We need a cover for the thumb-side edge of a robot hand's palm, beside the index knuckle. People shake this hand, so it must feel smooth and sit flush.

Measure u from the wrist pivot to the fingertips, v toward the thumb, and w from the back of the hand into the palm. The palm's two plates end at v 38, with outer faces at w 0 and 34.5. The palm-side plate has this edge only from u 65 to 87, and the back one curves away from it beyond u 92.3. A shelf offers a flat face at v 48.4, from u 63.6 to 83 and w 17.5 to 22.5. Cover the edge from u 64 to the knuckle at u 100.

On the axis v 38, w 28 sit a turning pulley of 14 mm diameter, which ends at u 59.8, and a fixed round boss of 12.4 mm from u 60.6 to 63.6. Stay clear of both, and of the index finger: spread fully toward the thumb and bent into the palm, its side reaches v 38.25 at u 100.5.

Loads are knocks and a hand's squeeze, indoors. Ten a year.

The cover has to bridge 34.5 mm between two plates and leave no edge to catch a hand. A U of 1.2 mm 5052 sheet makes the bridge: laser-cut flat, then rolled along both edges to 11.5 mm outside radius, which this alloy takes without cracking. No tool is needed for ten a year. Its edges lie flush with the plates' outer faces, 0.1 mm from their ends, as far as the plates go. Past u 87 on the palm side and u 92.3 on the back they stand free.

It runs from u 57.5 to 100.5. The inside of the palm-side round is at w 33.3, but the boss reaches w 34.2 and the pulley w 35. So the rear 6.3 mm is cut away above w 15.5, to just past the boss.

Two countersunk M1.6 screws at u 69 and 80 hold it to the shelf. They sit in the flat strip between the two rounds, where a 0.95 mm deep cone still leaves 0.25 mm of sheet.

Square-cut sheet with sharp corners would catch a hand at the front end, the cut-away and the free long edges. So all edges of the outline are rounded to 0.4 mm while the sheet is still flat, and its six corners have 3 mm radius. A square palm-side front corner would also overlap the spread and bent index finger by 0.15 mm; the round one clears the finger's side, which slants 9.5° there, by 0.3 mm.

The rounds widen the gap to the plates at the two rear corners. On the back this ends at u 60.5, before the edge that needs a cover. On the palm side the gap is 0.7 mm at u 65, where the plate's edge begins, and back to 0.1 mm at u 66.8.

The part in CadQuery (millimetres):

```python
"""Guard."""

import cadquery as cq

CLEARANCE = {1.6: 1.7, 2: 2.2, 2.5: 2.7, 3: 3.2, 4: 4.3, 5: 5.3, 6: 6.6}
SUNK_HEAD = {1.6: 3.6, 2: 4.48, 2.5: 5.6, 3: 6.3, 4: 8.96}  # the sharp cone, and so the countersink: ISO 7046 for M1.6 and M3, else ISO 10642
SEAM = 0.2
PLATE = 2.5
PALM_W = 32
THUMB_EDGE = 38
EDGE, GUARD_CORNER = 0.4, 3  # radii that leave nothing to catch a hand
GUARD, GUARD_R, GUARD_U, GUARD_NOTCH = 1.2, 11.5, (57.5, 100.5), (6.3, 15.5)
GUARD_SCREWS = [(69, 20), (80, 20)]  # (u, w)
GUARD_V = THUMB_EDGE + SEAM / 2

height = PALM_W + PLATE
straight = height - 2 * GUARD_R

profile = (
    cq.Sketch()
    .slot(straight, 2 * GUARD_R, angle=90)
    .slot(straight, 2 * (GUARD_R - GUARD), angle=90, mode="s")
    .push([(-GUARD_R, 0)])
    .rect(2 * GUARD_R, height + 2, mode="s")
)

# room for the pulley and the boss
notch = cq.Workplane("XY", origin=(GUARD_U[0], GUARD_V, GUARD_NOTCH[1])).box(
    GUARD_NOTCH[0], 60 - GUARD_V, 40 - GUARD_NOTCH[1], centered=False
)

part = (
    cq.Workplane("YZ", origin=(GUARD_U[0], GUARD_V, height / 2))
    .placeSketch(profile)
    .extrude(GUARD_U[1] - GUARD_U[0])
    .cut(notch)
)

# the outline's corners, which run through the sheet
part = part.edges().filter(lambda e: abs(e.Length() - GUARD) < 0.01).fillet(GUARD_CORNER)

# from the front end it follows the tangents round the whole outline
part = part.faces(">X").edges("%CIRCLE").fillet(EDGE)

part = (
    part.copyWorkplane(cq.Workplane("ZX", origin=(0, GUARD_V + GUARD_R, 0)))
    .pushPoints([(w, u) for u, w in GUARD_SCREWS])
    .cskHole(CLEARANCE[1.6], SUNK_HEAD[1.6], 90)
)

result = part
```
